Four of these arms, in two crossed pairs, raise the deck of an orchard platform, swinging from 2.8° to 34.3° above the level. Each holds three welded-in pivot bosses, 49.8 mm across and at least 60 mm long, at 0, 1,150 and 2,300 mm, and neighbouring arms lie 60.5 mm apart, centre to centre. With the deck's load midway across, one pair bends by 7 kN m an arm at 1,000 mm, where a cross tube brings in the lifting force, and the other by up to 9.2 kN m an arm at the middle pivot; near the end pivots, the chassis below and the deck above come within 58 mm of the pivot's axis, and 600 arms a year must all be interchangeable.

Bending is almost all in the upright plane, so I stand a rectangular tube on edge: 101.6 × 50.8 × 7.94 mm in S355. Its section modulus is about 46 cm³, which gives 7,000 / 46 = 152 MPa. At the other pair's middle hole 43 cm³ remain: 9,200 / 43 = 214 MPa. The 50.8 mm width leaves 9.7 mm between neighbouring arms.

Three 50 mm holes go through both walls for the bosses, with 26 mm of tube left above and below each.

The ends need care. Cut square 50 mm beyond the pivot, the lower corner would swing down to 70 mm below the axis at full height and hit the chassis at 58 mm. Sawing the end 30° off square draws that corner back, and it then passes at about 55 mm. The other end is cut parallel, which clears the deck in the same way, so one piece, turned over, serves as inner and outer arm. Saw and drill are all it needs.

The part in OpenSCAD (millimetres):

```openscad
// Scissor arm.

$fn = 96;
eps = 0.1;

TUBE_CORNER = 1.5;  // outer corner radius of rectangular tube, in walls
BOSS_HOLE = 50;
ARM_TUBE = [50.8, 101.6, 7.94];
ARM_L = 2300;
ARM_END = 50;
ARM_MITRE = 30;

module rounded_rectangle(width, height, radius) {
    offset(r = radius)
        square([width - 2 * radius, height - 2 * radius], center = true);
}

// Rectangular tube (x, y, wall) along z; holes (z, d) go through both walls along x.
module tube(section, z0, z1, holes = []) {
    width = section[0];
    height = section[1];
    wall = section[2];
    difference() {
        translate([0, 0, z0])
            linear_extrude(z1 - z0)
                difference() {
                    rounded_rectangle(width, height, TUBE_CORNER * wall);
                    rounded_rectangle(width - 2 * wall, height - 2 * wall, (TUBE_CORNER - 1) * wall);
                }
        for (hole = holes)
            translate([0, 0, hole[0]])
                rotate([0, 90, 0])
                    cylinder(d = hole[1], h = width + 2 * eps, center = true);
    }
}

// Side view of the arm's length, with both ends mitred in parallel.
module mitred_envelope() {
    y = ARM_TUBE[1] / 2 + 1;
    slant = y * tan(ARM_MITRE);
    rotate([90, 0, 90])
        linear_extrude(ARM_TUBE[0] + 2, center = true)
            polygon([
                [-y, -ARM_END + slant],
                [y, -ARM_END - slant],
                [y, ARM_L + ARM_END - slant],
                [-y, ARM_L + ARM_END + slant]
            ]);
}

ARM_HOLES = [for (k = [0:2]) [k * ARM_L / 2, BOSS_HOLE]];

intersection() {
    tube(ARM_TUBE, -2 * ARM_END, ARM_L + 2 * ARM_END, ARM_HOLES);
    mitred_envelope();
}
```
